Switchgear behind a cabinet door needs a housing against cement dust. Sizes in mm from its centre, seen from the door: x right, z up, depth from the mounting plane.
- Mounting: M6 threads at (±136, ±200). The door closes the front.
- Foam strips 10 high, above and below, press on frame lips that start 248.5 from the centre.
- DIN rails, screw pitch and middle: 204 at (-4, -9.5); 134 at (2, -164.5); 74 at (-43, 140.5). The longest is 220.
- Transformer: M4, 56 x 70, at (44, 185.5).
- Devices: 3 kg, up to 89.5 deep from the back.
- M12 glands, back: (-101, -129.5), (-101, -99.5); x -71, -44, -18, 8 at z -89.5. Left side: z 230.5, depth 71.5.
- M20 gland: (-101, 85.5).
- M6 earth bolts: (-106, 155.5), (49, -224.5).
- Room: belt guard at z 249.5; motor at depth 168.
- 800 yearly.

Dust decides the form: a box with a closed back and four walls, open only toward the door. It carries just 3 kg, so 1 mm DC01 is enough. Laser and brake make it from one sheet, with the corners closed to a 0.3 mm seam. That seam alone would let the dust in: cement grains are mostly finer than 0.1 mm, and each back corner also has an open bend notch, 2 mm square. So after painting, and before the devices go in, each corner gets a 4 mm bead of sealant inside, which fills the notch and runs on to the front edge. This takes about 0.4 m of bead a box. The sealant is polyurethane, as the vapour of silicone can foul switch contacts.

The depth is 110 mm. The devices take 89.5, and about 19 mm remain in front of them for wires. Behind the box, 58 mm are left to the motor for glands and cables.

It is 493 mm high. The top is then 3 mm under the belt guard, and the foam strips on top and bottom overlap the frame's lips by 8 mm. The width of 246 mm takes the 220 mm rail.

The side walls turn outward into 21 mm flanges with 7 mm holes for the M6 screws, so the box is fixed outside its sealed space.

Each gland has its own hole, 12.5 mm for M12 and 20.5 mm for M20.

CAD program (FreeCAD, mm):

```python
"""Switch box. Its back lies on z = 0; seen from the door, x runs to the left."""

import math
import FreeCAD as App
import Part
from FreeCAD import Vector

FRAME_T = 1.5
PANEL_T = 1
CAB_L = 790
CAB_W = 440
SILL_Z, LINTEL_Z = 132, 657
RIGHT_POST = 64
MID_POST_X, MID_POST_W = 53.5, 55
RIGHT_BAY = (MID_POST_X + MID_POST_W / 2, CAB_L / 2 - RIGHT_POST)
REBATE = 12
GAP = 2.5
RIGHT_DOOR_W = RIGHT_BAY[1] - RIGHT_BAY[0] - 2 * GAP
OPENING_H = LINTEL_Z - SILL_Z
RIGHT_X = sum(RIGHT_BAY) / 2
PANEL_Z = SILL_Z + OPENING_H / 2
GEAR_BOX_DEPTH, GEAR_BOX_H, GEAR_FLANGE, GEAR_SCREWS = 110, 493, 21, (272, 400)  # the switchgear's box behind the right door
GEAR_BOX_W = RIGHT_DOOR_W + 1
GEAR_Y = -CAB_W / 2 + REBATE + FRAME_T + GEAR_BOX_DEPTH - PANEL_T
RAILS = [(202, 385, 220), (208, 230, 150), (163, 535, 90)]  # middle and length of the mounting rails: for the motor's switchgear, the terminals and the line contactor
TRANSFORMER_X = 250
TRANSFORMER_Z = 580
TRANSFORMER_SCREWS = (56, 70)
GEAR_GLANDS = {"left pedal": (105, 265), "right pedal": (105, 295), "encoder": (135, 305), "home": (162, 305), "forward limit": (188, 305), "reverse limit": (214, 305)}  # one for each cable
POWER_GLAND = (105, 480)  # for the motor's cable
SIDE_GLAND = (-135, 625)  # in the box's left wall
EARTH_STUDS = [(100, 550), (255, 170)]


def folded(points, t):
    """The section of a folded sheet: one face follows the points, the metal lies to their left (t > 0) or right, inside radii are t."""
    p = [Vector(x, y, 0) for x, y in points]
    ways = [(b - a).normalize() for a, b in zip(p, p[1:])]
    across = [Vector(-w.y, w.x, 0) * t for w in ways]
    edges = [Part.makeLine(p[0], p[0] + across[0]), Part.makeLine(p[-1], p[-1] + across[-1])]
    for side in (0, 1):
        here = p[0] + across[0] * side
        for point, a, b, na, nb in zip(p[1:], ways, ways[1:], across, across[1:]):
            corner = point + (na + nb) * (side / (1 + a.dot(b)))
            r = abs(t) * (2 if (a.cross(b).z * t > 0) != bool(side) else 1)
            half = a.getAngle(b) / 2
            start, end = corner - a * (r * math.tan(half)), corner + b * (r * math.tan(half))
            middle = corner + (b - a).normalize() * (r * (1 / math.cos(half) - 1))
            edges += [Part.makeLine(here, start), Part.Arc(start, middle, end).toShape()]
            here = end
        edges.append(Part.makeLine(here, p[-1] + across[-1] * side))
    return Part.Face(Part.Wire(Part.sortEdges(edges)[0]))


def pan(length, width, depth, t, short=()):
    """A sheet with its outer face on z = 0 and four flanges folded down, closed at the corners but for a seam of 0.3. Those at the angles in short end where a further bend begins."""
    pieces = [Part.makeBox(length - 4 * t, width - 4 * t, t, Vector(2 * t - length / 2, 2 * t - width / 2, -t))]
    for turn, span, reach, wing in ((0, length, width, 0), (90, width, length, t + 0.3), (180, length, width, 0), (270, width, length, t + 0.3)):
        deep = depth - t if turn in short else depth
        flange = folded([(reach / 2 - 3 * t, 0), (reach / 2, 0), (reach / 2, -deep)], -t)
        flange.Placement = App.Placement(Vector(2 * t - span / 2, 0, 0), App.Rotation(Vector(1, 1, 1), 120))
        bend = flange.extrude(Vector(span - 4 * t, 0, 0))
        wall = Part.makeBox(span - 2 * wing, t, deep - 2.5 * t, Vector(wing - span / 2, reach / 2 - t, -deep))
        pieces += [s.rotated(Vector(0, 0, 0), Vector(0, 0, 1), turn) for s in (bend, wall)]
    return pieces[0].multiFuse(pieces[1:]).removeSplitter()


def corners(length, width):
    return [(i * length / 2, k * width / 2) for k in (-1, 1) for i in (-1, 1)]


def holes(points, diameter):
    """Drills for the sheet at the back."""
    return [Part.makeCylinder(diameter / 2, PANEL_T, Vector(x, y, -PANEL_T)) for x, y in points]


place = lambda x, z: (RIGHT_X - x, z - PANEL_Z)
half = GEAR_BOX_W / 2
part = pan(GEAR_BOX_W, GEAR_BOX_H, GEAR_BOX_DEPTH - PANEL_T, PANEL_T, short=(90, 270))  # after painting, its corners are sealed inside with a bead of 4, which is not drawn
flanges = []
for i in (-1, 1):
    flange = folded([(i * half, 4 - GEAR_BOX_DEPTH), (i * half, PANEL_T - GEAR_BOX_DEPTH), (i * (half + GEAR_FLANGE), PANEL_T - GEAR_BOX_DEPTH)], -i * PANEL_T)
    flange.Placement = App.Placement(Vector(0, 2 * PANEL_T - GEAR_BOX_H / 2, 0), App.Rotation(Vector(1, 0, 0), 90))
    flanges.append(flange.extrude(Vector(0, GEAR_BOX_H - 4 * PANEL_T, 0)))
part = part.multiFuse(flanges).removeSplitter()

drills = [Part.makeCylinder(7 / 2, GEAR_BOX_DEPTH, Vector(x, y, -GEAR_BOX_DEPTH)) for x, y in corners(*GEAR_SCREWS)]
drills += holes([place(x + k * (length / 2 - 8), z) for x, z, length in RAILS for k in (-1, 1)], 4.5)
drills += holes([place(TRANSFORMER_X + x, TRANSFORMER_Z + z) for x, z in corners(*TRANSFORMER_SCREWS)], 4.5)
drills += holes([place(*p) for p in GEAR_GLANDS.values()], 12.5)
drills += holes([place(*POWER_GLAND)], 20.5)
drills.append(Part.makeCylinder(12.5 / 2, PANEL_T, Vector(half, SIDE_GLAND[1] - PANEL_Z, SIDE_GLAND[0] - GEAR_Y - PANEL_T), Vector(-1, 0, 0)))
drills += holes([place(*p) for p in EARTH_STUDS], 6.6)

result = part.cut(Part.makeCompound(drills))
Part.show(result)
```
